The front idler of a crawler track slides fore and aft between two cheeks, and this is the left one, needed twenty times a year. Measured forward from the side beam's end plate, up from the ground and out from the track's middle, it joins that plate, carries two 20 mm guide strips centred at heights 225 and 336 and reaching 358 forward, takes a 20 mm floor between heights 182 and 202, and meets a short roof 52 out at height 389; the idler's slide block, 90 high about height 280, bears on the plane 107 out. The idler, 75 wide, turns past the upper edge, the shoes' backs pass below at heights of 43 to 60 and need 40 mm of air, a wear mark on the block must be visible from outside while it moves from 213 to 281 forward, and stones can push sideways with 20 kN.

The cheek is a wall with one stiffened edge, so it is laser-cut from 8 mm S355 and folded once; twenty a year would not repay a pressing tool.

Its inner face lies on the plane 107 out, where the slide block bears, and it runs 333 mm forward. The top bends inward by 62 degrees with an 18 mm inner radius. This flange stiffens the free edge and meets the roof. It ends 52 from the middle, which leaves 14.5 mm beside the idler's half width of 37.5.

The lower edge lies at height 190 and, from 258 forward to the front, at 223, at least 130 above the shoes' backs. A slot of 76 × 24 mm, from 208 to 284 forward, shows the wear mark over its whole path.

The sheet does not take the 20 kN alone: guide strips, floor and roof are welded to it and close the fork to a box. A lip below them would have no such help. If it hung 80 mm below the floor, 20 kN at its edge, spread over 160 mm of sheet, would stress it to some 940 MPa, where S355 yields at 355. A lip of 12 mm would be no better under a stone's point, since the push then spreads over only 24 mm of sheet. So no lip hangs free: the sheet ends on the floor's edge as far as the floor reaches, 258 forward, and on the lower guide strip's edge from there to the front. It covers the upper 12 mm of these 20 mm edges, so that a stone presses it straight against them, and leaves the lower 8 mm bare for the outer weld.

The model, in FreeCAD:

```python
"""Left idler cheek.

x runs rearward, and the front of the beam's end plate is at x = -802; y is the height above the ground, z the distance out from the track's middle.
"""

import math
import FreeCAD as App
import Part
from FreeCAD import Vector

BEAM_HALF = 107
BEAM_END = 790
BEAM_EAVE = 360
BEAM_T = 8
FORK_FRONT, FORK_LIP, RUN_OUT = -1135, (52, 389), (-1074, -1022)
FRAME_T = 12

rear, front, z, (lip, high) = -BEAM_END - FRAME_T, FORK_FRONT, BEAM_HALF, FORK_LIP
r = 18  # inner radius of the bend
angle = math.atan2(z - lip, high - BEAM_EAVE)
bend_y = BEAM_EAVE - r * math.tan(angle / 2)


def on_bend(radius, turn):
    return Vector(front, bend_y + radius * math.sin(turn), z - r + radius * math.cos(turn))


# Upright sheet, up to the start of the bend
skirt = [(front, 223), (-1060, 223), (-1060, 190), (rear, 190)]  # it ends on the edges of guide strip and floor, since a free lip would bend
outline = [Vector(x, y, z) for x, y in skirt + [(rear, bend_y), (front, bend_y)]]
wall = Part.Face(Part.makePolygon(outline + outline[:1])).extrude(Vector(0, 0, BEAM_T))

# Bend and sloping flange
outer = r + BEAM_T
lip_in = Vector(front, high, lip)
lip_out = lip_in + Vector(0, math.sin(angle), math.cos(angle)) * BEAM_T
section = Part.Wire([
    Part.Arc(on_bend(r, 0), on_bend(r, angle / 2), on_bend(r, angle)).toShape(),
    Part.LineSegment(on_bend(r, angle), lip_in).toShape(),
    Part.LineSegment(lip_in, lip_out).toShape(),
    Part.LineSegment(lip_out, on_bend(outer, angle)).toShape(),
    Part.Arc(on_bend(outer, angle), on_bend(outer, angle / 2), on_bend(outer, 0)).toShape(),
    Part.LineSegment(on_bend(outer, 0), on_bend(r, 0)).toShape(),
])
flange = Part.Face(section).extrude(Vector(rear - front, 0, 0))
cheek = wall.fuse(flange).removeSplitter()

# when the slide block's mark has crossed it, a link is taken out
x1, x2 = RUN_OUT
slot = Part.Wire([
    Part.LineSegment(Vector(x1, 272, -150), Vector(x2, 272, -150)).toShape(),
    Part.Arc(Vector(x2, 272, -150), Vector(x2 + 12, 284, -150), Vector(x2, 296, -150)).toShape(),
    Part.LineSegment(Vector(x2, 296, -150), Vector(x1, 296, -150)).toShape(),
    Part.Arc(Vector(x1, 296, -150), Vector(x1 - 12, 284, -150), Vector(x1, 272, -150)).toShape(),
])
window = Part.Face(slot).extrude(Vector(0, 0, 300))

result = cheek.cut(window)
Part.show(result)
```
